Between the shoulder and elbow of a robot arm, 300 of which are built a year, runs a straight link that carries 835 N m of bending with the arm stretched out, and 1,147 N m at peak. At each end it slides over a collar's stub, 45 mm long and 101.5 mm in diameter with a 101.8 mm centring land, up to a 116 mm shoulder; the shoulders are 513 mm apart, and the stubs are bonded in and cross-pinned by two 5 mm pins, opposite each other, 33 mm from the shoulder. A 9 mm cable and a 6 mm hose pass inside. The load hangs 1.2 m beyond the link's middle and may sag 5 mm through its bending. It gets knocked, in dusty halls.

The stubs ask for a 102 mm bore, so only the wall is left to choose, and sag decides it. With 835 N m taken over the whole length, a 4 mm wall bends by 3.3 mrad, or 4 mm at the load. A 2 mm wall would be strong enough at about 70 MPa, but would sag more than 8 mm.

So I take 110 x 4 mm tube in 6061-T6. At the 1,147 N m peak it sees about 34 MPa, and a 4 mm wall stands a knock better too.

Stock tube of this size can stray by several tenths in the bore, and the collars' lands have only 0.2 mm of play in 102 mm, so I order it drawn, with a bore of 102.0 to 102.3 mm. It is sawn to 513 mm, and each end is tried with a 101.9 mm plug gauge; one that sticks is skimmed to 102 mm over its first 10 mm, where the land sits. The lands then centre the collars within 0.25 mm. The only other work is four 5 mm holes, reamed in one jig so that both pairs line up and the collars can't sit twisted to each other. They lie inside the bonded laps, where the stub shares the load. The outside is powder coated.

The model, in CadQuery:

```python
"""Upper arm tube."""

import cadquery as cq

UPPER_ARM = 785
GAP = 1  # between a housing's nose and the link that it turns
LARGE_BRANCH_X = 112
MEDIUM_BRANCH_X = 96
UPPER_TUBE = 110
TUBE_WALL = 4
LINK_PIN = 5
LINK_PIN_Z = 33
SHOULDER_COLLAR_RISE = 34
ELBOW_COLLAR_RISE = 28
UPPER_TUBE_LENGTH = UPPER_ARM - (LARGE_BRANCH_X + GAP + SHOULDER_COLLAR_RISE) - (MEDIUM_BRANCH_X + GAP + ELBOW_COLLAR_RISE)

d = UPPER_TUBE
length = UPPER_TUBE_LENGTH

link_pins = (
    cq.Workplane("XZ")
    .pushPoints([(0, LINK_PIN_Z), (0, length - LINK_PIN_Z)])
    .circle(LINK_PIN / 2)
    .extrude(d, both=True)
)

tube = (
    cq.Workplane("XY")
    .circle(d / 2)
    .circle(d / 2 - TUBE_WALL)
    .extrude(length)
    .cut(link_pins)
)

result = tube
```
